A clamping fixture needs a seat that carries a plastic frame directly under the clamp's pad. The seat stands on an aluminium plate, where one M5 screw comes up 8 mm from below; take its axis as datum. Two 4 mm dowels stand 8 mm out of the plate, 11 mm in front of the screw and 9 mm behind it. The frame's flat underside must lie 28 mm above the plate. A locating pin with a 3.015 mm press shank, 6 mm long, goes into the top 11 mm behind the screw. The 11 mm round pad presses 2 mm to the right of the screw axis, with up to 600 N. The seat must come off for other frames and go back to the same place. Indoor use, 40 a year.

The seat is a plain block, milled from 6061-T6. Stress is no concern: 600 N on the 95 mm² under the pad is 6.3 MPa, and the alloy yields at about 275 MPa.

The width of 15 mm follows from the pad, whose edge reaches 2 + 5.5 = 7.5 mm from the screw axis. The block supports all of it but the 0.4 mm edge chamfer. The length of 31 mm leaves 3 mm of metal behind the 3 mm pin hole.

That hole is 7.5 mm deep, so the 6 mm shank never bottoms and the pin's shoulder seats on the top face. From below come an M5 thread 10 mm deep and two dowel holes of 4.03 mm, 10 mm deep. They slide over the dowels, so the block lifts off by hand once its screw is out. The dowels' unequal distances from the screw stop it from being fitted back to front.

The model, in build123d:

```python
"""Nest."""

from math import radians, tan
from build123d import *

TAP_DRILL = {3: 2.5, 4: 3.3, 5: 4.2}
DRILL_POINT = 140
LEAD_IN = 0.4
NEST, NEST_AT = (15, 31, 28), (121.5, 92)
NEST_SCREWS, NEST_DOWELS = [(0, 0)], [(0, -11), (0, 9)]
BLOCK_THREAD = 10
BLOCK_DRILL = 12.5
DOWEL_SLIP = 4.03
DOWEL_DEPTH = 10
ROUND_PIN = (4, 3)
LOCATOR_Y = 103
LOCATOR_DEPTH = 7.5
LOCATOR_EDGE = 0.2
LOW = (Align.CENTER, Align.CENTER, Align.MIN)


def section(points):
    """The half section of a round piece, from (diameter, z) points."""
    with BuildSketch(Plane.XZ) as sketch:
        with BuildLine():
            Polyline([(d / 2, z) for d, z in points], close=True)
        make_face()
    return sketch.sketch


def drilled(d, depth, lead=0.0, flat=False, thread=None):
    """A hole down from z = 0, with its lead-in and drill point. thread: (major diameter, depth)."""
    mouth = thread[0] if thread else d
    points = [(0, 0), (mouth + 2 * lead, 0)] + ([(mouth, -lead)] if lead else [])
    if thread:
        points += [(mouth, -thread[1]), (d, -thread[1])]
    points += [(d, -depth), (0, -depth - (0 if flat else d / 2 / tan(radians(DRILL_POINT / 2))))]
    with BuildPart(mode=Mode.PRIVATE) as cutter:
        revolve(section(points), Axis.Z)
    return cutter.part


def tapped(size, thread, depth, flat=False):
    return drilled(TAP_DRILL[size], depth, flat=flat, thread=(size, thread))


def facing(point, normal):
    """A place on a face, with z along the face's normal."""
    return Location(Plane(point, z_dir=normal))


def block(size, screws, dowels):
    """A block that is screwed and dowelled from below."""
    with BuildPart(mode=Mode.PRIVATE) as body:
        Box(*size, align=LOW)
        chamfer(body.edges().filter_by(Plane.XY), LEAD_IN)
        with Locations([facing((x, y, 0), (0, 0, -1)) for x, y in screws]):
            add(tapped(5, BLOCK_THREAD, BLOCK_DRILL), mode=Mode.SUBTRACT)
        with Locations([facing((x, y, 0), (0, 0, -1)) for x, y in dowels]):
            add(drilled(DOWEL_SLIP, DOWEL_DEPTH, LEAD_IN), mode=Mode.SUBTRACT)
    return body.part


with BuildPart() as nest:
    add(block(NEST, NEST_SCREWS, NEST_DOWELS))
    with Locations((0, LOCATOR_Y - NEST_AT[1], NEST[2])):
        add(drilled(ROUND_PIN[1], LOCATOR_DEPTH, LOCATOR_EDGE), mode=Mode.SUBTRACT)

result = nest.part
```
